From below, a 150 g battery pack, 56 mm wide, 68 mm long and 19 mm high, goes up through a notch in a robot's steel floor, and this hatch holds it there with its underside flush with the floor's. Seen from the pack's middle, the notch is 56.6 mm wide, begins 34.3 mm ahead and is open to the rear. The floor offers M3 threads 34 mm to each side: on the right 18 mm ahead and 18 mm behind, on the left 14 mm ahead and 18 mm behind. Foam presses the pack down, and a hook stops it in front; nothing yet stops it at the back. The robot is stowed any way up. The floor's underside is 30 mm above the ground, and 18 mm must stay free. 1,000 a year.

The hatch has two jobs: to carry the pack and to stop it from sliding out through the notch's open rear. A flat plate with one fold does both. It is laser cut from 1 mm steel and powder coated.

The plate laps the notch by 1.5 mm at the front and sides. Four ears, 9 mm wide, reach out to the threads. Since one thread is 4 mm out of line, a hatch turned end for end finds only two of its four threads, so it can't be fitted with its stop at the wrong end.

The stop is a tab 20 mm wide and 12 mm high, folded up 0.3 mm behind the pack. Plate and cheese-head screws with their washers come down 3.5 mm, which leaves 26.5 mm above the ground.

The model, in build123d:

```python
"""Battery hatch. Screwed on from below, it carries the battery and has an upturned stop behind it.

x is the robot's left, the nose points to -y and the ground is z = 0; the pack's middle is at x = 0, y = PACK_Y.
"""

from build123d import *

SHEET = 1  # thickness of the hatch and of the floor
BEND_R = 1  # inside radius of every bend
FOLD = BEND_R + SHEET  # from a flange's outer face to the start of its bend
CLEAR = {2: 2.4, 3: 3.4, 4: 4.5, 5: 5.5, 6: 6.6}  # clearance holes by thread
FLOOR_Z = 31
BELLY_Z = FLOOR_Z - SHEET
PACK_W = 56
PACK_L = 68
PACK_Y = 21
STOP_W, STOP_H, PACK_PLAY = 20, 12, 0.3
STOP_REACH = PACK_L / 2 + PACK_PLAY - BEND_R  # from the battery's middle to the bends of its stops
BAY_W, BAY_FRONT_Y = PACK_W + 2 * PACK_PLAY, PACK_Y - PACK_L / 2 - PACK_PLAY  # the notch that the battery comes up through
RAIL_PITCH = 68  # between the rows of screws on either side of it
HATCH_LAP, HATCH_EAR, HATCH_EAR_PITCH = 1.5, 9, 36
HATCH_KEY = 4  # one ear stands so far out of line, and the hatch goes on one way only


def bend(start, angle, length, thickness=SHEET):
    """A bend along the x axis of the plane start, which lies on the sheet's outer face: it starts toward +y and turns inward."""
    with BuildPart() as fold:
        with BuildSketch(Plane.XZ):
            Rectangle(length, thickness, align=(Align.CENTER, Align.MAX))
        revolve(axis=Axis((0, 0, -BEND_R - thickness), (-1, 0, 0)), revolution_arc=angle)
    return start * fold.part


def edge(at, way, normal):
    """The plane of a sheet's edge at a point, from which a bend goes on along way."""
    return Plane(at, x_dir=Vector(way).cross(Vector(normal)), z_dir=normal)


STRAP_PLACES = [(side * RAIL_PITCH / 2, PACK_Y) for side in (-1, 1)]
HATCH_PLACES = [(x, y + way * HATCH_EAR_PITCH / 2 + HATCH_KEY * (x > 0 > way)) for x, y in STRAP_PLACES for way in (-1, 1)]


def battery_stop(start):
    """A short tab, folded square from the edge start."""
    with BuildPart() as stop:
        add(bend(Plane.XY, 90, STOP_W))
        with BuildSketch(Plane.XZ.offset(-FOLD)) as tab:
            with Locations((0, -FOLD)):
                Rectangle(STOP_W, STOP_H - FOLD, align=(Align.CENTER, Align.MAX))
            fillet(tab.vertices().group_by(Axis.Y)[0], 1.5)
        extrude(amount=SHEET)
    return start * stop.part


rear_y = PACK_Y + STOP_REACH
with BuildPart() as hatch:
    with BuildSketch(Plane.XY.offset(BELLY_Z)):
        with Locations((0, rear_y)):
            RectangleRounded(BAY_W + 2 * HATCH_LAP, rear_y - BAY_FRONT_Y + HATCH_LAP, 3, align=(Align.CENTER, Align.MAX))
        with Locations(*[(x / 2, y) for x, y in HATCH_PLACES]):
            SlotCenterToCenter(RAIL_PITCH / 2, HATCH_EAR)
        with Locations(*HATCH_PLACES):
            Circle(CLEAR[3] / 2, mode=Mode.SUBTRACT)
    extrude(amount=-SHEET)
    add(battery_stop(edge((0, rear_y, BELLY_Z - SHEET), (0, 1, 0), (0, 0, -1))))

result = hatch.part
```
